This arm, on a shelf-carrying robot's left seen from ahead, shares load between a drive wheel and a rear caster. 2,000 a year.

Datum: floor under the vehicle's middle; x to that left, y rearward, z up, in mm.
- Gearbox, inboard: face at x 313, axis y 0, z 100; pilot 80; twelve M8 threads on a 96 circle, one of them straight rearward of the axis.
- Wheel, 200 across: starts at x 335.
- Pivot: along x at y 200, z 64; two bushes, 34 outside, flange root radius under 2, flanges bearing at x 255 and 345; swing 3° each way.
- Caster: plate top z 90, centre x 258, y 345; M8 screws 80 (x) by 60 (y) apart; plate 96 (x) by 76 (y). It swivels all round, and its wheels bear on the floor 25 off that centre.
- Rubber stops, 25 across: tops z 70, at x 318, y -100 and 266.
- Lamp: stay within 490 of the datum, 40° left of straight back.

At worst: tyre 3.3 kN up, caster 3.9 kN up.

Only 22 mm lies between gearbox face and wheel, so the arm is a flat web there, 14 mm thick. That calls for a strong, stiff metal that can be cast with its bosses: ductile iron, sand cast, then milled and bored.

The caster stands 64 mm inboard of the web's middle, and its wheels can trail 25 mm further inboard, so it twists the web with up to 3.9 kN x 89 mm = 347 N m. The web therefore keeps a depth of about 42 mm to its tail end, and a haunch runs 48 mm forward from the caster's shelf into it, with a 4 mm root fillet. Over the milled seat the shelf is 18 mm thick near the web, and its draft thins it to 16 mm at the tip. At the seat's edge up to 3.9 kN x 77 mm = 300 N m acts on more than 84 x 17.7 mm, under 70 MPa, where ductile iron yields at 250 MPa or so. The seat stops 5 mm short of the web to spare the fillet.

The pivot boss is 90 mm long, with 2 mm chamfers for the bush flanges' roots. The web's lower edges at nose and tail meet the rubber stops at 3°. One shelf corner is milled off to clear the lamp.

The model, in CadQuery:

```python
"""Left rocker, mirrored from the right one. The program's x, y and z are the brief's y, z and -x."""

import math
import cadquery as cq

CORNER_ANGLE = 40
CAST_DRAFT = 1.5
SOCKET_Z = 60
REAR_CASTER = (258, 345)
CASTER_H = 90
CASTER_BOLT = (40, 30)
AXLE_Z = 100
GEAR_X = 313
GEAR_PILOT = 80
GEAR_PCD = 96
PIVOT_Y, PIVOT_Z, ROCK = 200, 64, 3                                        # 10 up and down at the wheel
ROCKER_X, ROCKER_TOP, HEAD_SEAT = (315, 329), 160, 325                     # the web's faces and top, and under the screw heads
PIVOT_BOSS, PIVOT_R, SHELF_HALF = (255, 345), 27, (49, 42)
PIN_D, SHELF_TOP, SHELF_CORNER = 30, 108, 488                              # the shelf's corner is milled off behind the lamp
BUFFER_Y = (-100, 266)
BUFFER_D = 25
BUFFER_T = 10
BUSH_WALL = 2
BUSH_ROOT = 2
PIVOT_BUSH_D = PIN_D + 2 * BUSH_WALL
CLEARANCE = {3: 3.4, 4: 4.5, 5: 5.5, 6: 6.6, 8: 9, 10: 11}


def tan(degrees):
    return math.tan(math.radians(degrees))


def rounded(*corners):
    """A face through corners, each ((x, y), radius)."""
    points = [p for p, _ in corners]
    face = cq.Sketch().polygon(points + points[:1])
    for point, radius in corners:
        if radius:
            face = face.reset().vertices(cq.selectors.NearestToPointSelector((*point, 0))).fillet(radius)
    return face.reset()


def turned(*profile):
    """A solid of revolution about z through (radius, z) points."""
    return cq.Workplane("XZ").polyline(profile).close().revolve(360, (0, 0, 0), (0, 1, 0))


def frustum(radius, z0, z1, draft):
    """Of that radius at z0, narrowing toward z1."""
    return turned((0, z0), (radius, z0), (radius - abs(z1 - z0) * tan(draft), z1), (0, z1))


def seat(d, depth, lead=0.6):
    """A bore from z = 0 down, with a lead-in."""
    return turned((0, 1), (d / 2 + lead, 1), (d / 2 + lead, 0), (d / 2, -lead), (d / 2, -depth), (0, -depth))


GEAR_SEAT_R, HEAD_BORE = 58, 14
NOSE_Z, TAIL_Z = (SOCKET_Z + BUFFER_T + (abs(y - PIVOT_Y) + BUFFER_D / 2 - 4) * tan(ROCK) for y in BUFFER_Y)      # these edges meet the buffers
SHELF_X, SHELF_Y = ((c - half, c + half) for c, half in zip(REAR_CASTER, SHELF_HALF))
SHELF_FOOT, SHELF_DRAFT, SHELF_ROOT = CASTER_H - 5, 1, 4      # its cast underside, and its fillet at the web
HAUNCH_X, HAUNCH_Y, HAUNCH_R = 275, 255, 20  # a haunch leads the shelf's twist into the web: where it leaves the one and meets the other
SEAT_AT, SEAT_HALF = (REAR_CASTER[0] - 5, REAR_CASTER[1]), (57, 45)      # the caster's seat runs out inward, and stops short of the web
SEAT_CUTTER = (20, 3)                        # diameter and corner radius
ROCKER_WEB = (((BUFFER_Y[0] - 11, NOSE_Z), 2), ((-76, NOSE_Z), 15), ((-40, 38), 40), ((40, 38), 40), ((78, 62), 20), ((PIVOT_Y, 62), 0), ((BUFFER_Y[1] - 26, TAIL_Z), 10),
              ((REAR_CASTER[1] + 12, TAIL_Z), 5), ((REAR_CASTER[1] + 12, SHELF_TOP + 8), 5),
              ((PIVOT_Y + 30, ROCKER_TOP + 2.5), 60), ((-40, ROCKER_TOP + 2.5), 50), ((BUFFER_Y[0] - 11, 116), 5))      # y, z and radius


def rocker_casting():
    """The right rocker, parted at the web's outer face: a seat for the gearbox, a boss for the pivot and a shelf for the caster."""
    inner, parting = ROCKER_X
    front, tip = HAUNCH_Y - 10, SHELF_X[0] - 1
    shelf = (
        cq.Workplane("XY", origin=(0, 0, parting))
        .placeSketch(rounded(((front, SHELF_FOOT), 0), ((SHELF_Y[1], SHELF_FOOT), 0), ((SHELF_Y[1], SHELF_TOP), 3), ((front, SHELF_TOP), 0)))
        .extrude(SHELF_X[0] - parting, taper=SHELF_DRAFT)
    )
    # the shelf's front edge, with the haunch
    haunch = (
        cq.Workplane("XZ")
        .placeSketch(rounded(((SHELF_Y[0] + (HAUNCH_X - tip) * tan(SHELF_DRAFT), tip), 0), ((SHELF_Y[0], HAUNCH_X), HAUNCH_R), ((HAUNCH_Y, inner), 0),
                             ((HAUNCH_Y, parting + 1), 0), ((front - 1, parting + 1), 0), ((front - 1, tip), 0)))
        .extrude(-ROCKER_TOP)
    )
    web = (
        cq.Workplane("XY", origin=(0, 0, parting))
        .placeSketch(rounded(*ROCKER_WEB))
        .extrude(inner - parting, taper=CAST_DRAFT)
    )
    on_web = cq.selectors.BoxSelector((front, SHELF_FOOT, inner - 0.1), (REAR_CASTER[1], SHELF_TOP, inner + 0.1))
    rocker = shelf.cut(haunch).union(web).edges(on_web).fillet(SHELF_ROOT)

    gear_foot = GEAR_SEAT_R - 1 + (inner + 1 - GEAR_X) * tan(CAST_DRAFT)
    rocker = rocker.union(frustum(gear_foot, inner + 1, GEAR_X, CAST_DRAFT).translate((0, AXLE_Z, 0)))
    for boss in PIVOT_BOSS:
        rocker = rocker.union(frustum(PIVOT_R, parting, boss, 1).translate((PIVOT_Y, PIVOT_Z, 0)))
    return rocker


def make_right_rocker():
    # the gate is milled off
    gate = cq.Workplane("XY", origin=(0, ROCKER_TOP, ROCKER_X[1])).box(600, 10, 40, centered=(True, False, True))
    caster_seat = (
        cq.Workplane("XZ", origin=(SEAT_AT[1], CASTER_H, SEAT_AT[0]))
        .rect(2 * SEAT_HALF[1], 2 * SEAT_HALF[0])
        .extrude(CASTER_H - TAIL_Z)
        .edges("|Y").fillet(SEAT_CUTTER[0] / 2)
        .faces(">Y").edges().fillet(SEAT_CUTTER[1])
    )
    corner = (
        cq.Workplane("XY", origin=(0, 0, SHELF_CORNER))
        .box(200, 2 * ROCKER_TOP, 30, centered=(True, True, False))
        .rotate((0, 0, 0), (0, 1, 0), 90 - CORNER_ANGLE)
    )
    gear_pilot = seat(GEAR_PILOT, 20).rotate((0, 0, 0), (1, 0, 0), 180).translate((0, AXLE_Z, GEAR_X))
    bush = seat(PIVOT_BUSH_D, (PIVOT_BOSS[1] - PIVOT_BOSS[0]) / 2, BUSH_ROOT)
    return (
        rocker_casting()
        .cut(gate)
        .cut(caster_seat)
        .cut(corner)
        .cut(gear_pilot)
        .cut(bush.rotate((0, 0, 0), (1, 0, 0), 180).translate((PIVOT_Y, PIVOT_Z, PIVOT_BOSS[0])))
        .cut(bush.translate((PIVOT_Y, PIVOT_Z, PIVOT_BOSS[1])))
        # the gearbox's screws
        .copyWorkplane(cq.Workplane("XY", origin=(0, AXLE_Z, ROCKER_X[1])))
        .polarArray(GEAR_PCD / 2, 0, 360, 6)
        .cboreHole(CLEARANCE[8], HEAD_BORE, ROCKER_X[1] - HEAD_SEAT)
        # the caster's M8 threads, through the shelf
        .copyWorkplane(cq.Workplane("XZ", origin=(REAR_CASTER[1], CASTER_H, REAR_CASTER[0])))
        .rarray(2 * CASTER_BOLT[1], 2 * CASTER_BOLT[0], 2, 2)
        .hole(8)
    )


result = make_right_rocker().mirror("XY")
```
